Lower half of a dry-laboratory control box; 60 yearly. Datum: underside centre, mm.

- Lid: 500.4 x 390.4 inside, top z=118, 1.5 thick, 2 inside bend radius; M3 at x=±130, z=108, both long sides.
- Floor (x,y): frame M5 (±230,±175); 5.5 kg drive M4 (-171/121,-115/25); supply M4 (-193.5/-22.5,142); rail M4 (180,-167/73); board M3 (-239/-189,-96/-15/66); earth M5 (185,160); 32 glands (15/60/105/150,150).
- Side -y (x,z): 80-square fans (±112,52); 16 lamp (-172,85), button (-216,85); 20 socket (-186,58); nameplate (5,72), M3 70x40 apart.
- Side +y: air outlet; 16 gland (38,26).
- End +x (y,z): handle 76x28 (0,74), M3 85x33 apart; hatch 64x26 (97,77), M3 78x36 apart; glands 20 (123,33), 16 (160,33).
- End -x: same handle.
- Threads fixed; one-sided access.

Nearly every face carries something, so one laser-cut blank with four folded walls places most openings in a single cut. I use 2 mm DC01: it folds cleanly, carries the 5.5 kg drive, and is thick enough for press-in nuts and studs. Those give fixed threads that need no hand behind them. Their holes are drilled after folding, so bending errors don't shift them.

The tray is 500 x 390 mm outside, which leaves 0.2 mm a side under the lid. Its walls are 115.4 mm high, so the lid rests on them at its bends. The corners are slit instead of welded, which lets the walls spring a little against the lid.

Air enters through the two fans. Twenty slots of 70 x 5 mm in the opposite wall let it out, so it crosses the drive on its way.

The part in CadQuery (millimetres):

```python
"""Box tray."""

import math
import cadquery as cq

CLEAR = {3: 3.4, 4: 4.5, 5: 5.5, 6: 6.6, 8: 9}
CLINCH = {3: (4.2, 6.3, 1.5), 4: (5.4, 7.9, 2)}  # self-clinching nuts: hole, diameter, height
BOX_L = 500
BOX_W = 390
BOX_H = 118
SHEET, THIN, BEND_R = 2, 1.5, 2
LID_PLAY, LID_SCREW_AT = 0.2, 130  # the walls are slit at the corners, and spring against the lid
LID_SCREW_DOWN = 10
BOX_SCREWS = (460, 350)
FAN_AT = 112
FAN_Z = 52
FAN_CUT = 80
HANDLE_CUT = (76, 28)
HANDLE_SCREWS = (85, 33)
HANDLE_Z = 74
HATCH_CUT = (64, 26)
HATCH_SCREWS = (78, 36)
HATCH_AT = (97, 77)
RATING_SCREWS = (70, 40)
RATING_AT = (5, 72)
LAMP_AT, BUTTON_AT, COUPLER_AT, PANEL_D, COUPLER_D = (-172, 85), (-216, 85), (-186, 58), 16, 20
CORD_GLANDS = (123, 160)
CORD_Z = 33
MAINS_GLAND_D = 20
CORD_GLAND_D = 16
RESISTOR_GLAND_X, RESISTOR_GLAND_Z = 38, 26
VENT, VENT_PITCH, VENTS, VENT_Z = (70, 5), 12, (4, 5), 72
DRIVE = (280, 220, 100)
DRIVE_MIDDLE = (-25, -45)
DRIVE_EAR = 12
DRIVE_SCREW_PAIR = 140
AISLE_AT, WRAP_GLANDS, WRAP_GLAND_D = 150, (15, 105, 150, 60), 32
RAIL_X = 180
RAIL_FROM = -187
RAIL_L = 280
SUPPLY = (159, 97, 30)
SUPPLY_EAR = 12
SUPPLY_AT = (-108, 142)
BOARD_SCREWS = (50, 162)
BOARD_AT = (-214, -15)
EARTH_AT = (185, 160)


def corners_of(length, width=None):
    return [(x * length / 2, y * (width or length) / 2) for x, y in ((1, 1), (-1, 1), (-1, -1), (1, -1))]


def around(middle, points):
    return [(middle[0] + x, middle[1] + y) for x, y in points]


def bent_strip(plane, across, height, thickness, radius):
    """The section of a strip that is bent up at both ends."""
    side, corner = across / 2, radius + thickness
    return (
        cq.Workplane(plane)
        .moveTo(-side, height)
        .lineTo(-side, corner)
        .tangentArcPoint((-side + corner, 0), relative=False)
        .lineTo(side - corner, 0)
        .tangentArcPoint((side, corner), relative=False)
        .lineTo(side, height)
        .lineTo(side - thickness, height)
        .lineTo(side - thickness, corner)
        .tangentArcPoint((side - corner, thickness), relative=False)
        .lineTo(-side + corner, thickness)
        .tangentArcPoint((-side + thickness, corner), relative=False)
        .lineTo(-side + thickness, height)
        .close()
    )


# Each wall is seen from outside, with its local y upwards
LEFT_WALL, RIGHT_WALL = (cq.Plane((0, way * BOX_W / 2, 0), (-way, 0, 0), (0, way, 0)) for way in (-1, 1))
FAR_WALL, NEAR_WALL = (cq.Plane((way * BOX_L / 2, 0, 0), (0, way, 0), (way, 0, 0)) for way in (-1, 1))
FLOOR = cq.Plane((0, 0, SHEET), (1, 0, 0), (0, 0, 1))
WALL_H = BOX_H - THIN - BEND_R + math.sqrt(BEND_R ** 2 - (BEND_R - LID_PLAY) ** 2)  # the lid's bends rest on the walls
FAN_PLACES = [(way * FAN_AT, FAN_Z) for way in (-1, 1)]
HANDLE_PLACE = (0, HANDLE_Z)
CORD_PLACES = [(at, CORD_Z) for at in CORD_GLANDS]
WRAP_PLACES = [(x, AISLE_AT) for x in WRAP_GLANDS]
RESISTOR_GLAND_PLACE = (-RESISTOR_GLAND_X, RESISTOR_GLAND_Z)
LID_SCREW_PLACES = [(way * LID_SCREW_AT, BOX_H - LID_SCREW_DOWN) for way in (-1, 1)]
HANDLE_HOLES = around(HANDLE_PLACE, corners_of(*HANDLE_SCREWS))
HATCH_HOLES = around(HATCH_AT, corners_of(*HATCH_SCREWS))
RATING_HOLES = around(RATING_AT, corners_of(*RATING_SCREWS))
DRIVE_HOLES = corners_of(DRIVE[0] + DRIVE_EAR, DRIVE_SCREW_PAIR)
SUPPLY_HOLES = [(way * (SUPPLY[0] + SUPPLY_EAR) / 2, 0) for way in (-1, 1)]
RAIL_HOLES = [(RAIL_X, RAIL_FROM + y) for y in (20, RAIL_L - 20)]
BOARD_HOLES = [(x * BOARD_SCREWS[0] / 2, y * BOARD_SCREWS[1] / 2) for x in (-1, 1) for y in (-1, 0, 1)]
STANDOFF_HOLES = around(BOARD_AT, BOARD_HOLES)
STANDOFF_D = 4.2
FLOOR_NUTS = around(DRIVE_MIDDLE, DRIVE_HOLES) + around(SUPPLY_AT, SUPPLY_HOLES)


def pan(length, width, height, thickness):
    """An open pan, bent up on four sides, with a relief and a slit at each corner."""
    corner = BEND_R + thickness
    low = corner + thickness
    solids = []
    for plane, across, along in (("XZ", length, width), ("YZ", width, length)):
        side = (across - thickness) / 2
        solids.append(bent_strip(plane, across, height, thickness, BEND_R).extrude(along / 2 - corner, both=True))
        solids.append(
            cq.Workplane(plane)
            .pushPoints([(-side, (low + height) / 2), (side, (low + height) / 2)])
            .rect(thickness, height - low)
            .extrude(along / 2 - thickness - 0.2, both=True)
        )
    body = solids[0]
    for solid in solids[1:]:
        body = body.union(solid)
    return body


part = pan(BOX_L, BOX_W, WALL_H, SHEET)

for wall, size, places in (
    (LEFT_WALL, (FAN_CUT, FAN_CUT), FAN_PLACES),
    (NEAR_WALL, HANDLE_CUT, [HANDLE_PLACE]),
    (FAR_WALL, HANDLE_CUT, [HANDLE_PLACE]),
    (NEAR_WALL, HATCH_CUT, [HATCH_AT]),
):
    for place in places:
        window = (
            cq.Workplane(wall)
            .center(*place)
            .rect(*size)
            .extrude(-SHEET)
            .edges(cq.selectors.ParallelDirSelector(wall.zDir))
            .fillet(1)
        )
        part = part.cut(window)

vents = (
    cq.Workplane(RIGHT_WALL)
    .center(0, VENT_Z)
    .rarray(VENT[0] + 2 * VENT_PITCH, VENT_PITCH, *VENTS)
    .slot2D(*VENT)
    .extrude(-SHEET)
)
part = part.cut(vents)

for plane, d, places in (
    (LEFT_WALL, PANEL_D + 0.3, [LAMP_AT, BUTTON_AT]),
    (LEFT_WALL, COUPLER_D + 0.3, [COUPLER_AT]),
    (NEAR_WALL, MAINS_GLAND_D + 0.3, CORD_PLACES[:1]),
    (NEAR_WALL, CORD_GLAND_D + 0.3, CORD_PLACES[1:]),
    (RIGHT_WALL, CORD_GLAND_D + 0.3, [RESISTOR_GLAND_PLACE]),
    (FLOOR, WRAP_GLAND_D + 0.3, WRAP_PLACES),
    (LEFT_WALL, CLINCH[3][0], LID_SCREW_PLACES + RATING_HOLES),
    (RIGHT_WALL, CLINCH[3][0], LID_SCREW_PLACES),
    (NEAR_WALL, CLINCH[3][0], HANDLE_HOLES + HATCH_HOLES),
    (FAR_WALL, CLINCH[3][0], HANDLE_HOLES),
    (FLOOR, CLINCH[4][0], FLOOR_NUTS),
    (FLOOR, 4, RAIL_HOLES),
    (FLOOR, CLEAR[5], corners_of(*BOX_SCREWS)),
    (FLOOR, STANDOFF_D, STANDOFF_HOLES),
    (FLOOR, 5, [EARTH_AT]),
):
    part = part.cut(cq.Workplane(plane).pushPoints(places).circle(d / 2).extrude(-SHEET))

result = part
```
